An arm joint's electronics sit under a cap that must keep out dust and splashes to IP54. The joint between housing and cap is a plane tilted 10° from square to the barrel's axis. Seen along that axis, the housing's face is a ring 120 outside and 108 inside, while the cap's rim is 120 outside and only 2.5 wide; metal posts stop the cap so that 2 mm stays open between them. This part seals that gap. The cap is held by just three M3 screws and comes off for repairs, and leads pass close inside the housing's bore. The need is 150 a year.

The gap is fixed at 2 mm by the posts, so the seal only has to be softer and thicker than that. I take closed-cell EPDM foam of 3 mm. The cap squeezes it by a third, which three small screws can do without bending the rim, and it springs back when the cap is removed.

A cylinder cut at 10° gives a slightly long ring: 120 / cos 10° = 121.9 one way and 120 the other. The gasket follows that with a slot-shaped outline, so it ends flush with the barrel to within 0.3 all round. The inner edge is 109 across and 110.7 along. It stays 0.5 outside the bore, clear of the leads, and leaves a band 5.5 wide. The cap's rim presses on the outer 2.5 of it. If the gasket is laid in 0.5 off centre, 2 still lies under the rim on the side where it has moved inward, and the spare 3 inside keeps the full 2.5 on the opposite side, so it still seals.

It is laser-cut from sheet, as 150 a year don't call for a punch.

CAD program (build123d, mm):

```python
"""Large cap gasket."""

import math
from types import SimpleNamespace as Sizes
from build123d import *

RUNNING_GAP = 1
BAND_STEP = 1.5
BAND_STRETCH = 1.5
GASKET_T = 3
CAP_WALL = 2.5
CAP_THREAD = 4.6  # how far a cap's screws enter their standoffs
CLUTCH_T = 1.5
MAGNET_OVER = 1
COVER_RIM = 3.5
COVER_T = 11
TUBE_BEARING_W = 4
AXIAL_GAP = 0.5
RING_W = 3
RING_STEP = TUBE_BEARING_W + 2 * AXIAL_GAP
RING_HUB = 4.5
TUBE_STEP = 1
PIN_D = 4
BOARD_T = 1.6


def neck_sizes(**sizes):
    """The sizes of a neck and of the spigot that it takes."""
    s = Sizes(**{"deep": sizes["band"], **sizes})
    s.band_seat = s.neck - 2 * BAND_STEP
    s.band_bore = s.band_seat - BAND_STRETCH
    s.clock_deep = s.clock_l + 0.5 - (s.band_seat - s.spigot) / 2
    return s


def module(**sizes):
    """The sizes of one joint module, with the heights of its stack from the output back to the cap."""
    s = neck_sizes(**sizes)
    s.neck_floor = s.neck_face - s.band
    s.mouth = s.gear_od + 0.5
    s.seat = s.front - s.gear_out
    s.gear_end = s.seat - s.gear_depth
    s.input = s.seat - s.gear_in
    s.stack_top = s.input - MAGNET_OVER
    s.stack_end = s.stack_top - s.stack
    s.hub_end = s.input - s.hub
    s.clutch = 2 * (s.pin_r - PIN_D / 2 - 1)
    s.clutch_seat = s.hub_end + s.star_t + s.wave_h + (s.nested - 1) * s.wave_t
    s.cover_seat = s.hub_end - CLUTCH_T - 2
    s.cover_back = s.cover_seat - COVER_T
    s.shaft_end = s.cover_back - AXIAL_GAP - RING_W
    s.ring_z = s.shaft_end - RING_STEP
    s.tube_shoulder = s.shaft_end - AXIAL_GAP
    s.tube_seat = s.tube - TUBE_STEP
    s.tube_end = s.ring_z - RING_W - RING_HUB
    s.board_z = s.cover_seat - COVER_RIM - s.lower_post
    s.cap_seat = s.board_z - BOARD_T - s.upper_post
    s.cap_land = s.cap_l - CAP_THREAD
    s.cap_end = s.cap_seat - s.cap_land - CAP_WALL
    s.spigot_end = s.front + RUNNING_GAP + s.band
    s.web_top = s.front + s.web
    return s


LARGE = module(
    name="Large", barrel=120, front=68, rear=54, slant=10, cap_round=6,
    neck=114, neck_face=71.5, band=11, spigot=102, neck_m=4, neck_l=12, neck_n=8, clock_l=10,
    pocket_floor=48.5, pocket_z=(-34, 26), pocket_w=64, way_x=48.5,  # cable way
    gear_od=115, gear_flange=9, gear_pcd=102, gear_n=12, gear_m=4, gear_l=20, gear_body=90, gear_depth=27.5,  # size 25 reducer
    gear_out=21, gear_in=33.5, gear_bore=29, out_d=76, out_pcd=57, out_l=12, in_d=42, in_pcd=35.5,
    stator=85, stack=23, winding=5.5, rim=2.2, stator_bore=63, rotor_bore=51, hub=33, rotor_l=40,  # frameless motor
    shaft=25, shoulder=28, shaft_bore=22, bearing=37, preload=(36.6, 31), tube=21, tube_bore=16, tube_bearing=27, bridge=52, web=6, recess=72, seal=2,
    star=64, star_t=2, pin_r=29.5, pilot=43.2, wave=(51.6, 43.5), waves=4, nested=3, wave_t=0.5, wave_h=1.4, wave_free=3.3,  # brake and its slip clutch
    cover=108, cover_hub=76, post_r=49, lower_post=30, upper_post=15, cap_l=8, ring=36, board=106, board_hole=18,
    phase=1.8, inner_plug=14, outer_plug=32, motor_plug=(35, 10.5), pegs=[],  # the mouths of the sockets
)
CUT = Mode.SUBTRACT


def cos(degrees):
    return math.cos(math.radians(degrees))


s = LARGE

with BuildPart() as part:
    with BuildSketch():
        for r, mode in ((s.barrel / 2, Mode.ADD), (s.cover / 2 + 0.5, CUT)):
            SlotOverall(2 * r / cos(s.slant), 2 * r, mode=mode)
    extrude(amount=GASKET_T)

result = part.part
```
